A thin oval barrel shapes the foam from a water cannon. It has to be held in front of the foam pipe without blocking the stream. Two stays do this, one on each side; design the stay. Datum: the foam pipe's axis.

- The foam pipe is 68 mm outside and runs crosswise. The stay stands upright on its front, 125 mm from the middle.
- The barrel is 1.9 mm aluminium sheet, 420 mm long, and begins 70 mm ahead of the datum. Where the stay stands, it is 222 mm high inside.
- The barrel weighs about 2.4 kg. If it clogs, the jets push it forward with up to 1.8 kN, shared by both stays.
- Foam flows past on both sides. Joined for good; 80 a year.

A flat plate set edge-on to the stream holds the barrel and hardly obstructs the foam; it also serves as a guide vane. It is laser-cut from 3.04 mm 5052, which welds well to the thin barrel.

At the back, a half-round notch of 34.2 mm radius sits on the front of the pipe. Being open, it lets the stay go on from the front and finds its own height. The seam along it is about 107 mm long, so 900 N loads it with 900 / (107 × 3) = 3 MPa.

From 100 mm high at the pipe, the plate widens to 221.7 mm just before the barrel begins and fills it from top to bottom. It reaches 160 mm in. Long seams above and below carry the overhanging barrel and stiffen its sheet, and the rest of the barrel stays free for the foam to spread.

The part in CadQuery (millimetres):

```python
"""Barrel stay. Stands in the barrel as a vane, and reaches back to the manifold."""

from math import cos, radians, sin
import cadquery as cq

T3 = 3.04
MANIFOLD_D = 68
FOAM_FROM = 70
FOAM_SIDE_R = 112
FOAM_TOP_R = 400
FOAM_TOP_ARC = 40
FOAM_FLAT = 6
VANE_X = 125


FOAM_HALF_H = FOAM_TOP_R - (FOAM_TOP_R - FOAM_SIDE_R) * cos(radians(FOAM_TOP_ARC / 2)) + FOAM_FLAT * sin(radians(FOAM_TOP_ARC / 2))


def vane_height(x):
    return FOAM_HALF_H - FOAM_TOP_R + (FOAM_TOP_R ** 2 - (x + T3 / 2) ** 2) ** 0.5 - 0.05


h = vane_height(VANE_X)
outline = (
    cq.Sketch()
    .polygon([(0, -50), (FOAM_FROM - 10, -h), (FOAM_FROM + 160, -h), (FOAM_FROM + 160, h), (FOAM_FROM - 10, h), (0, 50), (0, -50)])
    .vertices("<X")
    .fillet(5)
    .reset()
    .circle(MANIFOLD_D / 2 + 0.2, mode="s")
)
stay = cq.Workplane("YZ").placeSketch(outline).extrude(T3 / 2, both=True)

result = stay
```
